- Closes the service opening in the side of a robot's elbow, through which fitters reach the joint's screws and cables.
- Opening: 192 mm across, in a flat machined face 222 mm across.
- Threads in that face: eight M4, evenly spaced on a 206 mm circle about the opening's centre, right through a wall that is 8 mm thick at its thinnest.
- Inside is purge air, at 5 mbar above the booth at most. The joint is bedded in sealant.
- Outside: paint overspray, wiped off with solvent and a cloth. Nothing should catch either.
- Removed with hand tools.
- Quantity: 80 a year.

The pressure is small: 500 Pa on a 192 mm opening pushes with 14 N. Handling and flatness set the thickness, not load. A 5 mm aluminium disc stays flat on its sealant when it is prised off and refitted, and solvent doesn't harm it.

The disc is 220 mm across, so it covers the opening by 14 mm all round. The screws are countersunk, which leaves no heads standing out to collect paint. Their hex sockets would still collect it, so they are filled flush with sealant, which is picked out before the screws are undone. The threads run through to the purge air, so the screws are set in medium-strength thread-locking fluid, which seals them and still lets a hand key undo them. Their 9 mm sinks end 107.5 mm from the centre, inside the face's edge at 108.5 mm.

The outer edge is bevelled by 1.5 mm, so a cloth slides over it. Rim and bevel are turned. The eight holes are then drilled and countersunk in a jig, so any cover fits any arm.

The part in CadQuery (millimetres):

```python
"""Round cover."""

import cadquery as cq

CLEARANCE = {3: 3.4, 4: 4.5, 5: 5.5, 6: 6.6, 8: 9, 10: 11, 12: 13.5, 16: 17.5}
SUNK_HEAD = 2.24

size = 4
thick = 5
lead_in = 0.4

result = (
    cq.Workplane("XY")
    .circle(220 / 2)
    .extrude(thick)
    .faces(">Z").edges().chamfer(1.5)
    .faces("<Z").edges().chamfer(lead_in)
    .faces(">Z").workplane(origin=(0, 0, thick))
    .polarArray(103, 0, 360, 8)
    .cskHole(CLEARANCE[size], SUNK_HEAD * size, 90)
)
```
